A small knob on the outside of a microscope's arm sets how far down the arm may go. Your part carries the knob's turning to a gear inside.

Datum is the point where the axes of the two mitre gears cross; distances run outward along the shaft.

- Gear: bore 6 mm, from 5.8 to 13 mm, with an M3 set screw at 10.7.
- Plain bush: bore 6 mm, from 13.1 to 43.1.
- Outer cone, not a bearing: bore 6.5 mm, ends at 85.5.
- Knob: 20 mm across, bore 6 mm from 85.8 to 101.8, with an M4 set screw at 90.8.

A hand puts in about 0.5 N m. The shaft is pushed in from outside after the gear is in place, and must come out again for repair. Disinfectant can reach the outer end. 500 a year.

At 0.5 N m a 6 mm shaft sees only 12 MPa, so the bores set the diameter and strength does not. I use 303 stainless bar, cut to 95 mm and ground to 5.99 mm. It needs no coating that would wear in the bush, and it resists disinfectant.

It runs from 5.8 to 100.8 mm: flush with the gear's inner end, and 1 mm short of the bottom of the knob's bore.

Both set screws bear on flats 0.6 mm deep. They carry the torque without slipping, and the burr that a screw raises stays below the round, so the shaft still draws out through the bush. The inner flat runs out at the shaft's end. The outer one is 5 mm long and closed at both ends, so the knob cannot creep off. Both flats face the same way and are milled in one clamping. The ends are chamfered by 0.5 mm to enter the bush.

The part in CadQuery (millimetres):

```python
"""Limit shaft."""

import cadquery as cq

LEAD_IN = 0.5

SPINDLE_D, FLAT_R, FLAT_L = 6, 2.4, 5  # the shafts of knobs and small gears, and the flats that their set screws bear on
KNOB_SET_Z, GEAR_SET_Z = 5, 10.7
MITRE_FRONT = 5.4


def spindle(z0, z1, d=SPINDLE_D):
    """A plain shaft."""
    r = d / 2 - 0.005
    return (
        cq.Workplane("XY", origin=(0, 0, z0))
        .circle(r)
        .extrude(z1 - z0)
        .faces("<Z or >Z")
        .edges()
        .chamfer(LEAD_IN)
    )


def flat(z0, z1):
    """What is cut away at +x for a set screw to bear on the shaft."""
    return cq.Workplane("XY", origin=(FLAT_R, 0, z0)).box(
        SPINDLE_D - FLAT_R, 2 * SPINDLE_D, z1 - z0, centered=(False, True, False)
    )


NOSE_HALF, PLATE_T = 58, 4
CONE_WASHER = (13, 24, 2.5)
CONE_TOP = 21
LIMIT_KNOB_AT = NOSE_HALF + PLATE_T + CONE_WASHER[2] + CONE_TOP + 0.3
LOW = MITRE_FRONT + 0.4
KNOB_FLAT_Z = LIMIT_KNOB_AT + KNOB_SET_Z

result = (
    spindle(LOW, LIMIT_KNOB_AT + 15)
    .cut(flat(LOW, GEAR_SET_Z + FLAT_L / 2))  # runs out at the low end
    .cut(flat(KNOB_FLAT_Z - FLAT_L / 2, KNOB_FLAT_Z + FLAT_L / 2))
)
```
